- Keeps six leads away from a gas spring inside a telescopic mast, at every height of the head.
- Hangs from the moving head and travels 152 mm with it. Datum: the roof of the head's bore for the mast's outer tube, 30 mm above the head's underside, with a seat up to 8 mm deep above it.
- Leads: one of 6 mm, one of 5 and four of 4, in two rows 7.2 mm apart, at 6.5 mm pitch.
- Below, it slides through a fixed plug with a 25 mm bore, 119 mm long. The plug's top is 79 mm under the datum with the head down and 231 mm with it up; the lower end must never leave the plug.
- The spring, 12 mm thick, stands 21.5 mm to one side, axis to axis.
- At the top, a strain relief grommet for a 22 mm bore is pressed 12 mm into the guide and grips the leads.
- No load but the leads' rubbing and light pull.
- 40 a year.

The largest lead sits off centre and reaches 10.4 mm from the axis, so the bore must be about 21 mm at least. The plug allows less than 25 mm outside. A stock aluminium tube of 24 × 1 mm fits between the two: its 22 mm bore clears the leads by 0.6 mm, and 0.5 mm remains all round in the plug.

Length follows from the highest setting. Of 320 mm, 8 mm is bonded into the head and 312 mm hangs below the datum. With the head up, 81 mm still lies inside the plug, so the end cannot jump out and catch on the way down. With the head down it stands 114 mm out below.

The gap to the spring is 3.5 mm. Only the leads pull on the tube, and lightly, so a thin wall and a bonded seat are enough. It is sawn and polished, because leads and plug rub on it. The inner edge of its lower end has a radius of 0.5 mm, half the wall, because a sharp one would chafe the leads as they flex there. The other edges are deburred.

CAD program (FreeCAD, mm):

```python
"""Cable guide. Its lower end is at z = 0, and the brief's datum at z = 312."""

import FreeCAD as App
import Part
from FreeCAD import Vector

CABLE_GUIDE = (24, 22, 320)
MOUTH_R = 0.5  # on the inner edge of the lower end, where the leads flex


def ring(d, bore, length):
    return Part.makeCylinder(d / 2, length).cut(Part.makeCylinder(bore / 2, length))


guide = ring(*CABLE_GUIDE)
circles = [e for e in guide.Edges if isinstance(e.Curve, Part.Circle)]
lower = [e for e in circles if e.Curve.Center.isEqual(Vector(0, 0, 0), 1e-6)]
mouth = min(lower, key=lambda e: e.Curve.Radius)
guide = guide.makeFillet(MOUTH_R, [mouth])

result = guide
Part.show(result)
```
